Dust and spray must not pass between the front bulkhead of an electronics bay and the covers round it. One per robot, 200 a year.

Datum: top of the deck on the middle plane, at the bulkhead's inner face; y sideways, z up. Both sides are alike.
- Deck's inner skin: corners at (89.7, -3), (166.5, -19.8) and (200.1, -52.4), radii 37, 47 and 27.
- The bulkhead's top edge runs 9 below that skin.
- From z -69 down, a side panel's inner face stands at y 197.
- The tray's end stands 2.2 off the bulkhead; its underside is at z -133.3. Within y 122 a closed tub lies under it; beyond that, open air.
- Air slots through the bulkhead reach y 133.5 and z -60; their filters are stuck to its outer face.
- Covers come off for service, and must close again without adjustment.

The gap has to close on three sorts of neighbour and open again, so I use soft foam, 3 mm thick, stuck to the bulkhead. It is laser-cut from sheet; at 200 a year a cutting die is not needed.

The outer edge follows deck and side panels but stands 0.8 proud of their inner faces, so each cover squeezes it as it goes on. The tray's end squeezes the foam's thickness by the same 0.8, from 3 to 2.2.

Under the deck the band is about 33 wide. Nine bridge the gap above the bulkhead and some 23 lie on the metal for the adhesive, while the air slots' upper ends stay 15 clear.

Along the tray a foot 12 high runs only from y 122 outward, where the tray's underside meets open air. Over the closed tub there is nothing to keep out, and the foam stops.

The model, in build123d:

```python
"""Front bay seal, drawn from the brief's datum, but with x sideways, y up, and z from the bulkhead's inner face into the bay."""

import math
from build123d import *

SKIN = 3
DECK_Z, DECK_SLOPE = 504, 3.5
DECK_SECTION = [(90, 0, 40), (168, -17, 50), (203, -51, 30), (205, -77, 0)]  # half width, height, corner radius
BODY_HALF, DECK_EDGE = DECK_SECTION[-1][:2]
SEAM = {-1: 305, 1: 327}  # from the robot's middle to the inner face of the front (-1) and rear (1) bulkhead
BAND_Y = 200
BAND_LAP = 8
TUB_HALF = 125
TRAY_Z = 352
SHEET = 3
FOAM = 3
SPACER_HOLE = 7.6
SEAL_W = 32
SEAL_FOOT = 12
SEAL_SQUEEZE = 0.8
SHELF_SCREW_Y = 55
SHELF_SCREW_DOWN = 22
SUNK = (Align.CENTER, Align.CENTER, Align.MAX)


def tan(a):
    return math.tan(math.radians(a))


def deck_z(x):
    return DECK_Z + x * tan(DECK_SLOPE)


def rounded(points):
    """A polygon of (x, y) or (x, y, corner radius)."""
    face = Face(Wire.make_polygon([(p[0], p[1], 0) for p in points]))
    for p in points:
        if len(p) > 2 and p[2] > 0:
            face = face.fillet_2d(p[2], [min(face.vertices(), key=lambda v: math.dist((v.X, v.Y), p[:2]))])
    return face if face.normal_at().Z > 0 else -face


def shifted(points, by):
    """The open polyline that runs parallel, by so much to its left; corner radii follow."""
    ways = [Vector(b[0] - a[0], b[1] - a[1]).normalized() for a, b in zip(points, points[1:])]
    out = []
    for p, a, b in zip(points, [ways[0], *ways], [*ways, ways[-1]]):
        move = Vector(-a.Y - b.Y, a.X + b.X) * (by / (1 + a.dot(b)))
        radius = p[2] - by * math.copysign(1, a.cross(b).Z) if len(p) > 2 and p[2] else 0
        out.append((p[0] + move.X, p[1] + move.Y, radius))
    return out


def drilled(places, d, depth):
    with Locations(*places):
        Cylinder(d / 2, depth, align=SUNK, mode=Mode.SUBTRACT)


def deck_section(inset):
    """The right half of the deck's section, from the middle outward."""
    return shifted([(0, 0, 0), *DECK_SECTION], -inset)[1:]


end = -1

floor, lap, band = TRAY_Z - deck_z(end * SEAM[end]), DECK_EDGE + BAND_LAP + 0.5, BAND_Y - SKIN + SEAL_SQUEEZE
outer, inner = deck_section(SKIN - SEAL_SQUEEZE), [(a, h, max(r, 0)) for a, h, r in deck_section(SKIN + SEAL_W)[:3]]
half = [*outer[:3], (outer[3][0] - 0.6, lap), (band, lap), (band, floor), (TUB_HALF - SHEET, floor), (TUB_HALF - SHEET, floor + SEAL_FOOT), (inner[2][0], floor + SEAL_FOOT, 5), *inner[::-1]]
with BuildPart() as seal:
    with BuildSketch():
        add(rounded(half + [(-p[0], *p[1:]) for p in half[::-1]]))
    extrude(amount=FOAM)
    if end > 0:
        drilled([Pos(side * SHELF_SCREW_Y, -SHELF_SCREW_DOWN, FOAM) for side in (-1, 1)], SPACER_HOLE, FOAM)

result = seal.part
```
